A sprayer's HDPE tank empties through its lowest point, and its outlet cap has to unscrew for cleaning. I need the threaded neck that joins cap and tank for good.

The datum is the tank's outer skin, measured outward. The tank has a 40 mm hole in a wall 2.5 mm thick, in the middle of a flat 68 mm across. The cap's M42 x 2 thread starts 7 mm from the skin, and its gasket seat lies at 18.6. The rubber gasket is 39.6 mm outside, 32.6 inside and 2 thick, and seals when pressed to 1.6.

The liquid is weedkiller in water, at 0.05 bar at most. No liquid should stay behind when the tank drains, and the joint must not depend on a sealant. -10 to 40 °C, 50 a year.

A joint without sealant on an HDPE tank means a weld, so the neck must be HDPE too. It is round, which suits spin welding, and at 50 a year I turn it from bar.

A spigot of 39.9 mm centres it in the hole. It must end flush inside and leave no rim to hold liquid. The spin weld melts away about 0.5 mm under the flange, and the neck sinks by as much, so a spigot as long as the wall is thick would stand up inside as a rim 0.5 mm high. I make it 2 mm long, and 2 + 0.5 = 2.5 mm, the wall's thickness. The 0.5 mm to be melted is added to the flange's underside, which makes the flange 4.5 thick as turned; a trial weld on scrap sets the exact figure. Once welded, every other face lies where it is drawn. The flange, 56 mm across and then 4 thick, gives a weld ring 8 mm wide and stays on the tank's flat.

The neck ends at 17 mm, which presses the gasket to 18.6 - 17 = 1.6 mm. Its bore is 32 mm, just inside the gasket's. With a 1.4 mm chamfer on the thread, a flat land 3.6 mm wide remains for the seal.

Between flange and thread a groove 3 mm wide and 39 mm in diameter lets the threading tool run out. The wall there is still 3.5 mm, ample for 0.05 bar.

The model, in build123d:

```python
"""Outlet neck."""

from functools import cache
from build123d import *

TANK_WALL = 2.5
WELD_MELT = 0.5  # stock under the flange: the neck sinks by this much in the spin weld
RELIEF = 3
NECK_RELIEF = 1.5
OUTLET = dict(hole=40, flange=56, flange_t=4, thread=42, length=17, bore=32, cap=50, gap=7, floor=9)


def half_section(points):
    """The face that a round piece is revolved from, through points (radius, z)."""
    return Face(Wire.make_polygon([(r, 0, z) for r, z in points]))


def neck_profile(n):
    """Outside of a spin-welded neck, from the tank's skin outward."""
    r, spigot = n["thread"] / 2, n["hole"] / 2 - 0.05
    return [(spigot, -TANK_WALL), (spigot, -WELD_MELT), (n["flange"] / 2, -WELD_MELT), (n["flange"] / 2, n["flange_t"]), (r, n["flange_t"]), (r, n["length"] - 1.4), (r - 1.4, n["length"])]


def neck(n):
    with BuildPart() as part:
        revolve(half_section([(n["bore"] / 2, -TANK_WALL), *neck_profile(n), (n["bore"] / 2, n["length"])]), Axis.Z)
        with BuildSketch(Plane.XY.offset(n["flange_t"])):
            Circle(n["flange"])
            Circle(n["thread"] / 2 - NECK_RELIEF, mode=Mode.SUBTRACT)
        extrude(amount=RELIEF, mode=Mode.SUBTRACT)
    return part.part


@cache
def make_outlet_neck():
    return neck(OUTLET)


result = make_outlet_neck()
```
